- Removable jaw at the end of a bar clamp. Moved to the bar's other end, it turns the clamp into a spreader.
- Datum: the axis of a cross hole, 10.5 mm, on the bar's centreline.
- Bar: 22 × 8 mm. In clamping it runs 26.5 mm past the hole on the side away from the pad, and a 5 mm pin, 12 mm long, crosses it 28.2 mm from the hole on the pad's side. In spreading it ends 13 mm past the hole on the pad's side, and a 5 mm pin, 12 mm long, crosses it 20 mm from the hole on the other side.
- Pad: clamping face 43.5 mm from the hole at its tip, measured along the bar. It snaps round a plate 34 mm wide and 3.8 mm thick, 5 mm behind that face, 28 to 112 mm above the bar's axis.
- Load: 2,500 N, usually 70 mm above the axis, sometimes on the foot or tip.
- A hand knob with an M10 screw, reaching 27.5 mm beyond its face, locks the jaw through the hole.
- 50,000 a year; no tools for the change.

The load puts 2,500 × 0.07 = 175 N·m into the socket. On the short end of the bar the bearing points are at most 40 mm apart, so each takes 4.4 kN or more. Hoops round the socket carry this, with four of the six close together at the pad's end, where the floor bears the bar. On the tip, 112 mm up, the same load gives 2,500 × 0.112 = 280 N·m and 7 kN or more, 60% above what the hoops were drawn for. Nothing here shows that they carry that, so a first moulding must hold 2,500 N at the tip, on the short end of the bar, before the jaw is sold. It must first be conditioned to the moisture of normal air, which takes over a third of the strength that PA6-GF30 has dry from the mould.

The jaw is moulded in PA6-GF30, 24 mm wide, cored to a 3.6 mm web and ribs. Two slides meet at the screw hole and form the socket. A tongue on each leaves a land 5.6 mm wide, with 0.1 mm of play, so roof and floor stay parallel despite the draft. The lands slant by 0.6°, which toes the pad in at its tip; it comes flat under load.

In spreading, a groove in the mouth away from the pad takes the cross pin and lines up the hole. In clamping, the jaw's other end, 25.5 mm from the hole, does so against the pin on the pad's side, with 0.2 mm of play. An M10 nut is moulded in behind a 1.5 mm collar, so it can't be lost. A cross rib, strut and web back the plate's foot.

The part in CadQuery (millimetres):

```python
"""End jaw. The cross hole's axis is at X = 43.5, Y = 0; X runs forward, away from the pad, Y up toward the pad's tip, Z toward the knob.
The bar's tail is the end that the jaw sits on in spreading."""

from math import cos, radians, tan
import cadquery as cq

DRAFT, CORE_DRAFT = 1, 0.6
PLAY = 0.2
BAR_H, BAR_W, BAR_R = 22, 8, 1.5
HOLE_D = 10.5
STOP_D = 5
STOP_OFFSET = 20
KNOB_X = 43.5
WEB_HALF = 1.8
EDGE_R = 0.7
END_HALF, END_REAR, END_FRONT, END_FOOT, SOCKET_Y = 12, 18, 70, -20, 15.5
END_JAW = [(7, 107), (7, 48), (END_REAR, 36, 4), (END_REAR, END_FOOT, 2), (END_FRONT, END_FOOT, 4), (END_FRONT, 30, 15)]
END_POCKETS = [[(8, 100.5, 1), (8, 51, 1), (22.5, 36.5, 3), (22.5, SOCKET_Y, 1), (31, SOCKET_Y, 1), (31, 72.5, 1)],
               [(33.5, 69.5, 1), (33.5, SOCKET_Y, 1), (66, SOCKET_Y, 1), (66, 30.3, 11)]]
SOCKET_HALF, SOCKET_BAND, SEAT_D, HUB_D = 8.7, 7, 18, 25
SOCKET_BAYS = [(22.5, 25), (28, 30.5), (33.5, 35.5), (38.5, 58), (61, 66)]  # the hoops stand close where the floor bears the bar or its tail
PIN_GROOVE = (7, 3.5, 1.5)  # half width, half height and corner radius
SOCKET_PLAY, LAND_PLAY = 0.15, 0.1
ROOF_L, FLOOR_L, LAND_HALF, TONGUE_Y = 27, 23, 2.8, 6.5  # lands keep roof and floor parallel; the floor's ends inside the rear hoop
TOE, PAD_TIP = CORE_DRAFT, 113.5  # the lands slant by their draft, which toes the end jaw in: the pads meet at the tip, and lie flat under load
END_AT = cq.Location((KNOB_X, 0, 0), (0, 0, 1), TOE) * cq.Location((-KNOB_X, 0, 0))
END_FACE_AT = END_AT.inverse * cq.Location((0, PAD_TIP, 0), (0, 0, 1), TOE) * cq.Location((0, -PAD_TIP, 0))
FACE_X, FACE_T, FACE_HALF = 5, 3.8, 17
FACE = [(0, 28), (FACE_HALF, 28.4, 2), (FACE_HALF, 108, 2), (0, 115, 40)]  # half outlines run from the middle, round one side, to the middle
HEEL, HEEL_HALF, HEEL_WEB = (13, 30.2), 15, (38, 49)
END_STRUT = 7
STRUT_HALF = 10
PAD_T = 13.5
PAD_HALF = 20
HEX_AF = 16
NUT_H = 8.4
NUT_SEAT, NUT_COLLAR = -7, 1.5  # the screw draws the nut onto its seat, and a collar of plastic shuts it in
COLLAR_D = 13


def outline(corners):
    """A polygon through corners (x, y), rounded where they are (x, y, radius)."""
    points = [c[:2] for c in corners]
    sketch = cq.Sketch().polygon(points + points[:1])
    for x, y, radius in (c for c in corners if len(c) == 3 and c[2]):
        sketch = sketch.vertices(cq.selectors.NearestToPointSelector((x, y, 0))).fillet(radius).reset()
    return sketch


def both_sides(half):
    """The corners of a symmetric outline from those of its right half."""
    return half + [(-c[0], *c[1:]) for c in half[-2:0:-1]]


def drafted(sketch, z0, z1, angle=DRAFT, edge=0):
    """A prism of the sketch from z0 to z1, toward which it narrows by the draft; edge rounds its rim there."""
    prism = cq.Workplane("XY", origin=(0, 0, z0)).placeSketch(sketch).extrude(z1 - z0, taper=angle)
    return prism.faces(">Z" if z1 > z0 else "<Z").edges().fillet(edge) if edge else prism


def slab(sketch, half, angle=DRAFT, edge=0):
    """A prism that is drafted both ways from the middle plane."""
    return drafted(sketch, 0, half, angle, edge).union(drafted(sketch, 0, -half, angle, edge))


def disc(d, z0, z1, angle=DRAFT):
    """A round boss or hole on the knob screw's axis, which narrows from z0 to z1 by the draft."""
    height = abs(z1 - z0)
    return cq.Solid.makeCone(d / 2, d / 2 - height * tan(radians(angle)), height,
                             cq.Vector(KNOB_X, 0, z0), cq.Vector(0, 0, 1 if z1 > z0 else -1))


def strip(x0, x1, y0, y1, r=0.6):
    return outline([(x0, y0, r), (x1, y0, r), (x1, y1, r), (x0, y1, r)])


def placed(body, location):
    return cq.Workplane(obj=body.val().moved(location))


def along_bar(x, way=1):
    """A place on the bar's axis whose Z looks forward (1) or rearward (-1), with Y up."""
    return cq.Location((x, 0, 0), (0, 1, 0), 90 * way)


def side_core(section, x, way, length=130, draft=CORE_DRAFT):
    """A room that begins at x with this section (x0, x1, y0, y1, corner radius) and widens along the bar."""
    x0, x1, y0, y1, r = section
    by = length * tan(radians(draft))
    wide = strip(x0 - by, x1 + by, y0 - by, y1 + by, r + by if r else 0)
    return placed(drafted(wide, length, 0, draft), along_bar(x, way))


def bar_slot(play=PLAY):
    return -BAR_W / 2 - play, BAR_W / 2 + play, -BAR_H / 2 - play, BAR_H / 2 + play, BAR_R + play / 2


def face_plate(length):
    """The plate that carries a pad, on the front side of X = 0, and the strut behind its foot."""
    (x, y), root, (low, high) = HEEL, FACE_X + 2, HEEL_WEB
    end = x + length
    plate = cq.Workplane("XY").placeSketch(outline(both_sides(FACE))).extrude(PAD_T)
    return (
        placed(plate, along_bar(0))
        .intersect(slab(strip(FACE_X, FACE_X + FACE_T, 0, 130), PAD_HALF, CORE_DRAFT))
        .union(slab(strip(root, x + 1, y - FACE_T / 2, y + FACE_T / 2), HEEL_HALF, CORE_DRAFT))
        .union(slab(strip(x - 0.7, end, y - WEB_HALF, y + WEB_HALF), STRUT_HALF, CORE_DRAFT))
        .union(slab(outline([(root, y), (end, y), (end, low), (root, high)]), WEB_HALF))
    )


def socket_cores():
    """The end jaw's socket, which takes either end of the bar; only its front mouth, whose walls carry no tension, has a groove for the tail's pin,
    which lines up the hole. The two cores meet at the screw, and a tongue of each runs on through the other and forms a land."""
    half, high, r = PIN_GROOVE
    cores = []
    for room, tongue in ((ROOF_L, FLOOR_L), (FLOOR_L, ROOF_L)):
        edge = BAR_H / 2 + LAND_PLAY - tongue * tan(radians(CORE_DRAFT))
        cores.append(
            side_core(bar_slot(SOCKET_PLAY), 0, 1, 70)
            .cut(side_core((-LAND_HALF, LAND_HALF, TONGUE_Y, BAR_H, 0), room, -1, room + 1))
            .union(side_core((-LAND_HALF, LAND_HALF, -edge, -TONGUE_Y, 0), -tongue, 1, tongue))
        )
    front, rear = cores
    groove = side_core((-half, half, -high, high, r), STOP_OFFSET - STOP_D / 2 - PLAY, 1, 65)
    return [placed(front.union(groove), cq.Location((KNOB_X, 0, 0))),
            placed(rear, cq.Location((KNOB_X, 0, 0), (0, 0, 1), 180))]


def screw_core():
    """The knob screw's way through the end jaw, as far as the nut."""
    return disc(HOLE_D, END_HALF, NUT_SEAT, CORE_DRAFT)


def hexagon(height):
    r = HEX_AF / 2
    turned = (
        cq.Workplane("XZ")
        .polyline([(0, 0), (r, 0), (r + 1.3, 1), (r + 1.3, height - 1), (r, height), (0, height)])
        .close()
        .revolve(360, (0, 0, 0), (0, 1, 0))
    )
    return cq.Workplane("XY").polygon(6, HEX_AF / cos(radians(30))).extrude(height).intersect(turned)


nut = hexagon(NUT_H).translate((KNOB_X, 0, NUT_SEAT - NUT_H))
below, above, hub = END_FOOT - 2, SOCKET_Y + 2, NUT_SEAT - NUT_H - NUT_COLLAR

jaw = slab(outline(END_JAW), END_HALF, edge=EDGE_R)
for side in (1, -1):
    for pocket in END_POCKETS:
        jaw = jaw.cut(drafted(outline(pocket), side * END_HALF, side * WEB_HALF, edge=EDGE_R))
    for rear, front in SOCKET_BAYS:
        jaw = jaw.cut(drafted(strip(rear, front, below, -SOCKET_Y), side * END_HALF, side * WEB_HALF))
        for rows in [(below, above)] if rear < KNOB_X else [(below, -SOCKET_BAND), (SOCKET_BAND, above)]:
            jaw = jaw.cut(drafted(strip(rear, front, *rows), side * END_HALF, side * SOCKET_HALF))

jaw = (
    jaw.union(placed(face_plate(END_STRUT), END_FACE_AT))
    .union(cq.Workplane(obj=disc(SEAT_D, 0, END_HALF)))
    .union(cq.Workplane(obj=disc(HUB_D, 0, hub)))
    .cut(nut)
    .cut(cq.Workplane(obj=disc(COLLAR_D, hub, hub + NUT_COLLAR)))
)
for core in socket_cores():
    jaw = jaw.cut(core)

result = jaw.cut(cq.Workplane(obj=screw_core()))
```
